A lithium cell lies across a small robot, and this piece keeps it in place. Should the cell overheat, the piece must not feed a flame.

Datum: the tops of the two posts that carry the piece, z = 0, midway between them; z up, y along the cell.

- Posts: at (0, ±42), 4.5 mm across, each with a 1.7 mm hole.
- Cell: 18.6 mm across, 67.5 long, centred, with its axis to sit at z = 2.9.
- Under the cell lies a foam strip 2.5 mm thick on a base at z = -7.9.
- The cell's lead leaves sideways at x = -9, y = -27, z = 2.

Free room: |x| up to 13, |y| up to 50, z up to 20. The cell weighs 50 g and pulls with about 11 N when the robot runs into a wall. Quantity: 50,000 a year.

The cover is a tunnel open at the bottom, moulded in flame-retardant PC-ABS with 1.6 mm walls.

Its roof touches the cell at z = 12.2. Screwed down, it holds the cell's underside at z = -6.4, so the 2.5 mm foam is squeezed to 1.5 mm. That takes up the cell's tolerance and stops rattling. Beside the cell the tunnel leaves about 0.15 mm. End walls leave 0.6 mm at each end and take the 11 N when the push comes lengthwise.

An ear 1.8 mm thick and 8 mm wide reaches over each post, with a 2.5 mm hole for a thread-forming screw. Two screws are enough, since the foam's push and the impact load are both small.

A notch 6 mm long and 5 mm high in one side lets the lead out without a pinch. The side walls are drafted, so the piece leaves a simple two-part mould.

CAD program (FreeCAD, mm):

```python
"""Cell cover. A tunnel over the cell, screwed to the two posts, whose tops are z = 0.

CELL_Z (the cell's axis) and CELL_EAR_Z (the posts' tops) are heights above the ground; only their difference shapes the piece.
"""

import math
import FreeCAD as App
import Part
from FreeCAD import Vector

THIN = 1.6
DRAFT = 0.6
CLEAR_D = 2.5
SHUT_DRAFT = 3
EAR_T = 1.8
CELL_D = 18.6
CELL_L = 67.5
CELL_Z = 60.9
CELL_EAR_Y = 42
CELL_EAR_Z = 58


def tan(degrees):
    return math.tan(math.radians(degrees))


def rod(d, y, z0, z1):
    return Part.makeCylinder(d / 2, z1 - z0, Vector(0, y, z0))


def block(x0, x1, y0, y1, root, tip, draft=DRAFT):
    """A block with these sizes at its tip and drafted ends in y."""
    grow = (tip - root) * tan(draft)
    points = [
        Vector(x0, y0 - grow, root),
        Vector(x0, y1 + grow, root),
        Vector(x0, y1, tip),
        Vector(x0, y0, tip),
    ]
    return Part.Face(Part.makePolygon(points + points[:1])).extrude(Vector(x1 - x0, 0, 0))


def cell_tunnel(wall):
    """The cell's room, grown by a wall."""
    r, half, rise = CELL_D / 2 + 0.15 + wall, CELL_L / 2 + 0.6 + wall, CELL_Z - 0.15 - CELL_EAR_Z
    y = -half - 2
    foot = r + (rise + 1) * tan(2)
    a, b = Vector(-foot, y, -1), Vector(foot, y, -1)
    c, d = Vector(r, y, rise), Vector(-r, y, rise)
    section = Part.Wire([
        Part.LineSegment(a, b).toShape(),
        Part.LineSegment(b, c).toShape(),
        Part.Arc(c, Vector(0, y, rise + r), d).toShape(),
        Part.LineSegment(d, a).toShape(),
    ])
    tunnel = Part.Face(section).extrude(Vector(0, 2 * (half + 2), 0))
    return tunnel.common(block(-20, 20, -half, half, 0, rise + r + 1))


def cell_notch():
    """Where the cell's lead leaves."""
    return block(-14, -6, -30, -24, -1, 5, draft=SHUT_DRAFT)


def ears(width):
    """A strip with round ends, from post to post."""
    r, y = width / 2, CELL_EAR_Y
    outline = Part.Wire([
        Part.LineSegment(Vector(r, -y, 0), Vector(r, y, 0)).toShape(),
        Part.Arc(Vector(r, y, 0), Vector(0, y + r, 0), Vector(-r, y, 0)).toShape(),
        Part.LineSegment(Vector(-r, y, 0), Vector(-r, -y, 0)).toShape(),
        Part.Arc(Vector(-r, -y, 0), Vector(0, -y - r, 0), Vector(r, -y, 0)).toShape(),
    ])
    return Part.Face(outline).extrude(Vector(0, 0, EAR_T))


part = cell_tunnel(THIN).fuse(ears(8)).removeSplitter()
for tool in [cell_tunnel(0), cell_notch(), *(rod(CLEAR_D, side * CELL_EAR_Y, -1, 3) for side in (-1, 1))]:
    part = part.cut(tool)

result = part.removeSplitter()
Part.show(result)
```
